Please design the plate that closes one front wheel box of a pit traverser, and carries its docking sensor.

Take x outward from the inner side beam's inner face, and z up from the deck's underside. The beams end against your plate at x = 0 to 20 and 125 to 150, down to z = -380. Above, the traverser's end plate comes down to z = -78 from x = 18 outward; inward of that its edge slopes down to z = -93 at x = 0. The rail head is at z = -410, and 20 mm must stay free over it.

The sensor is held by two M6 x 20 screws at x = 105 and 135, z = -250; its seats leave 7 mm of screw for you. At the end of the track a rubber buffer, 63 mm across, hits the plate at x = 56.5, z = -330 with about 12 kN. Indoor use, with weld spatter. 20 a year.

The buffer decides the thickness. It strikes between the two beams, across a free span of 105 mm, close to the plate's lower edge. Spread over the buffer's 63 mm, 12 kN gives a moment of about 220 N m. Some 130 mm of a 10 mm plate takes it at about 100 MPa, well inside S235.

The outline is laser cut: 150 mm wide, from z = -380 up to -78, with the inner top corner cut along the end plate's slope so that the two meet edge to edge for welding. The lower edge is level with the beams and stands 30 mm over the rail.

Two M6 threads take the sensor directly. The 10 mm plate gives the 7 mm of screw full engagement, so no nuts are needed inside the wheel box, where they couldn't be reached. The plate is welded in and painted with the frame.

CAD program (FreeCAD, mm):

```python
"""Sensor guard, drawn flat: x is the brief's x, y is the brief's z, and the thickness runs along z."""

import FreeCAD as App
import Part
from FreeCAD import Vector

PLATE = 10
RAIL_H = 80
SLEEPER_T = 10
PIT_TOP = SLEEPER_T + RAIL_H
TRAV_TOP = PIT_TOP + 420
TRAV_UNDER = TRAV_TOP - PLATE
BEAM_IN = 450
BEAM_OUT = 600
LEG_DEEP = 380
END_WING = 78
END_KNEE = 468
END_FOOT = 320
END_DEEP = 204
DOCK_Z = 250
DOCK_SCREWS_X = (555, 585)

tapped = [(x, DOCK_Z) for x in DOCK_SCREWS_X]
thread = 6

knee = END_KNEE - BEAM_IN
drop = knee * (END_DEEP - END_WING) / (END_KNEE - END_FOOT)
width = BEAM_OUT - BEAM_IN

points = [
    Vector(0, -LEG_DEEP, 0),
    Vector(width, -LEG_DEEP, 0),
    Vector(width, -END_WING, 0),
    Vector(knee, -END_WING, 0),
    Vector(0, -END_WING - drop, 0),
]
guard = Part.Face(Part.makePolygon(points + points[:1])).extrude(Vector(0, 0, PLATE))

for x, z in tapped:
    guard = guard.cut(Part.makeCylinder(thread / 2, PLATE + 2, Vector(x - BEAM_IN, z - TRAV_UNDER, -1)))

result = guard
Part.show(result)
```
